A quadcopter's floor plate, 2.5 mm thick, is too limp between its front and rear arms, and a bar along each side has to stiffen it. Measured from the bar's middle, the plate has one ear reaching 6.3 mm each way and two more that begin 47.8 mm out. M3 screws join them at 0 and ±52.7, lying 31.8 and 32.5 mm from the aircraft's centre line. Between the ears the plate's edge is 23 to 25 mm from that line. The bar may not rise above the plate's top face, and the ground is 17 mm below it. At worst the battery presses 21 N onto each bar's middle. Two go into every aircraft, 3,000 a year.

Stiffness comes from depth, and the only free depth is below the plate. I rout the bar from 6 mm phenolic laminate and set it flush with the plate's top, which leaves 11 mm to the ground.

Between the ears it is 7.3 mm wide, with a second moment of 7.3 x 6³ / 12 = 131 mm⁴. The plate's own, 46 mm wide, is only 60.

Where the ears lie, the bar's top is cut down by 2.5 mm, with 0.1 mm of play at the shoulders of the end ears and 0.3 mm at those of the middle one. That leaves 3.5 mm, so the middle is widened to 11 mm round its 3.2 mm hole. If the bar carried the load alone over the 105.4 mm between its end screws, the stress there would be (21 x 105.4 / 4) / (7.8 x 3.5² / 6) = 35 MPa, which the laminate bears.

One corner sets the larger play in the middle. At the front of the middle ear, 27.5 mm from the centre line, the plate's edge slopes away at 45° with a 1.3 mm radius in the corner, and with only 0.1 mm of play the bar's shoulder runs 0.14 mm into it. So the middle cut is 13.2 mm long instead of 12.8 mm, which clears that corner by 0.1 mm.

Both ends are alike, so one piece fits either side when turned round.

The part in build123d (millimetres):

```python
"""Side bar."""

import math
from build123d import *

PLATE_T = 2.5
ARM_T = 6
M3_HOLE = 3.2
ROUTED_R, EDGE_R = 1.3, 0.8                   # inside and outside corners of the routed plates
BAR_X0 = 29
BAR_X1 = 36.3
BAR_HALF = 58
BAR_END_LAP, BAR_MID_LAP, LAP_PLAY = 47.8, 6.3, 0.1       # half laps under the bottom plate's ears
MID_PLAY = 0.3                                # clears the plate's rounded corner in front of the middle ear
BAR_BOLTS = [(32.5, -52.7), (31.8, 0), (32.5, 52.7)]
BAR_HALF_OUTLINE = [(BAR_X1 + 1.2, BAR_MID_LAP), (BAR_X1, 9), (BAR_X1, BAR_HALF - 4), (BAR_X1 + 0.7, BAR_HALF), (27.5, BAR_HALF),
                    (27.5, BAR_END_LAP + 1), (BAR_X0, BAR_END_LAP - 2), (BAR_X0, 9), (26.5, BAR_MID_LAP - 1)]
DOWN = (Align.CENTER, Align.CENTER, Align.MAX)


def along(half):
    """A whole outline from its half at +y."""
    return [*half, *[(x, -y) for x, y in reversed(half)]]


def profile(points, outside=0.0, inside=0.0, plane=Plane.XY):
    """A polygon on a plane, its outside and inside corners rounded."""
    corners = [Vector(p) for p in points]
    if sum(a.cross(b).Z for a, b in zip(corners, corners[1:] + corners[:1])) < 0:
        corners.reverse()
    bends = []                                            # where each corner's arc starts and ends, and its radius
    for a, b, c in zip(corners[-1:] + corners, corners, corners[1:] + corners[:1]):
        into, out = (b - a).normalized(), (c - b).normalized()
        turn = math.atan2(into.cross(out).Z, into.dot(out))
        radius = (outside if turn > 0 else inside) if abs(turn) > 0.05 else 0
        reach = radius * math.tan(abs(turn) / 2)
        bends.append((b - into * reach, b + out * reach, math.copysign(radius, -turn)))
    with BuildSketch(plane) as sketch:
        with BuildLine():
            for (start, end, radius), following in zip(bends, bends[1:] + bends[:1]):
                if radius:
                    RadiusArc(start, end, radius)
                Line(end, following[0])
        make_face()
    return sketch.sketch


with BuildPart() as bar:
    extrude(profile(along(BAR_HALF_OUTLINE), EDGE_R, ROUTED_R), ARM_T)
    with Locations((BAR_X0, 0, ARM_T)):
        Box(30, 2 * (BAR_MID_LAP + MID_PLAY), PLATE_T, align=DOWN, mode=Mode.SUBTRACT)
        with GridLocations(0, 2 * (BAR_END_LAP - LAP_PLAY) + 20, 1, 2):
            Box(30, 20, PLATE_T, align=DOWN, mode=Mode.SUBTRACT)
    with Locations(*BAR_BOLTS):
        Hole(M3_HOLE / 2)

result = bar.part
```
